- Closes each end of a magnet rotor and lets it be balanced.
- Shaft: knurled seat of 36.04 mm, onto which the disc is pressed.
- It lies against a core 62 mm across with magnets round it, out to 71 mm. A glass band is wound over magnets and discs alike.
- In front, 3.5 mm is left between the core and the bearing's face.
- The disc touches the magnets' ends and must not short their flux.
- Balancing adds small brass slugs; up to 80 g mm may be needed at each end.
- 4500 rpm rated, and up to 7200 rpm when the motor runs light; about 100 K of warming.
- 40,000 a year.

A plain steel disc would lead flux from one magnet's end to the next, so I take 304, which is practically non-magnetic. It expands more than the shaft, but about half of its grip remains after 100 K.

The outside is 71 mm, level with the magnets, so the band runs over it without a step. At 2.5 mm it leaves 1 mm to the bearing.

Sixteen 6 mm holes at a radius of 28.5 mm take the slugs. A brass slug that fills one weighs 0.6 g and corrects 17 g mm; neighbouring holes together reach 88. About 5 mm of metal stays between holes. Adding slugs keeps drilling chips away from the magnets. Bore, holes and rim are stamped in one compound die, so the disc brings little unbalance of its own.

CAD program (FreeCAD, mm):

```python
"""Balance disc. Non-magnetic stainless steel, which keeps half of its grip on the seat at 100 K; the band covers its rim."""

import math

import FreeCAD as App
import Part
from FreeCAD import Vector

CORE_D = 62
MAGNET_T = 4.5
DISC_D, DISC_T = CORE_D + 2 * MAGNET_T, 2.5
WEIGHT_HOLES, WEIGHT_D, WEIGHT_R = 16, 6, 28.5  # a brass slug bonded in one hole corrects up to 17 g mm, and a disc 88 in all
SEAT_D = 36


def annulus(outside, bore, height):
    ring = Part.makeCylinder(outside / 2, height)
    return ring.cut(Part.makeCylinder(bore / 2, height))


holes = []
for i in range(WEIGHT_HOLES):
    angle = 2 * math.pi * i / WEIGHT_HOLES
    center = Vector(WEIGHT_R * math.cos(angle), WEIGHT_R * math.sin(angle), 0)
    holes.append(Part.makeCylinder(WEIGHT_D / 2, DISC_T, center))

disc = annulus(DISC_D, SEAT_D, DISC_T).cut(holes)

result = disc
Part.show(result)
```
